- Passes the force of disc springs through one leg of a fork to a friction disc, which damps a grapple's sideways swing.
- Datum: the leg's outer face. The leg is 20.5 mm thick and has a 40 mm bore.
- The friction disc's face lies 21 mm inward. The springs start 16 mm outward and press with 8 kN on a ring 30.5 to 33 mm wide.
- A 29.85 mm pin runs through the middle.
- An 8 mm dowel stands 8 mm out of the leg, 26 mm from the axis.
- The disc drags with about 52 N·m, either way.
- The force passes on to a second disc, on the fork's other leg. The sleeve follows the wear of both, which may reach 2 mm together.
- Mud and rain reach the outside.
- 300 a year.

The sleeve must slide but not turn. Its nose is 39.85 mm wide in the 40 mm bore and 23 mm long, so it reaches the disc while the collar still stands 2 mm off the leg. Those 2 mm are the wear allowance of both discs together.

The drag of 52 N·m puts 2 kN on the dowel at 26 mm. The collar has a blind hole for it, 8.5 mm wide and 8 mm deep. The dowel enters by 6 mm at first, which leaves 2 mm for the collar to follow the wear. The hole sets the collar's size: 66 mm across leaves almost 3 mm of wall outside it, and 14 mm of thickness keeps it closed toward the springs.

The nose wall is only 5 mm, and the springs bear on a narrow ring, so the part is 42CrMo4. It is turned, drilled for the dowel and zinc-plated.

The part in FreeCAD (millimetres):

```python
"""Pressure sleeve. Slides through the fork's leg and presses on the friction disc.

z = 0 is the collar's face toward the leg, 2 mm outside the leg's outer face; z runs outward, to the springs.
"""

import FreeCAD as App
import Part
from FreeCAD import Vector

PIN_PLAY = 0.15
FORK_IN = 37
BRAKE_PIN_D = 30
SLEEVE_D, COLLAR_D, COLLAR_T, COLLAR_Y = 40, 66, 14, 60
DOWEL_D = 8
DOWEL_RISE = 26


def turn(*corners):
    """Revolves corners (diameter, z) about the z axis."""
    points = [Vector(d / 2, 0, z) for d, z in corners]
    profile = Part.Face(Part.makePolygon(points + points[:1]))
    return profile.revolve(Vector(0, 0, 0), Vector(0, 0, 1), 360)


def drill(at, d, depth):
    """A hole upward from at, with the drill's cone at its end."""
    return turn((0, 0), (d, 0), (d, depth), (0, depth + 0.3 * d)).translated(at)


SLEEVE_NOSE = FORK_IN - COLLAR_Y
PRESSURE_SLEEVE = [(SLEEVE_D - 1, SLEEVE_NOSE), (SLEEVE_D - PIN_PLAY, SLEEVE_NOSE + 0.5), (SLEEVE_D - PIN_PLAY, 0), (COLLAR_D - 2, 0), (COLLAR_D, 1),
                   (COLLAR_D, COLLAR_T - 1), (COLLAR_D - 2, COLLAR_T)]


def bored(skin, bore, c=1):
    """Corners of a turned skin, closed by a chamfered bore."""
    z0, z1 = skin[0][1], skin[-1][1]
    return skin + [(bore + 2 * c, z1), (bore, z1 - c), (bore, z0 + c), (bore + 2 * c, z0)]


piece = turn(*bored(PRESSURE_SLEEVE, BRAKE_PIN_D, 0.5))
piece = piece.cut(drill(Vector(0, DOWEL_RISE, 0), DOWEL_D + 0.5, 8))

result = piece
Part.show(result)
```
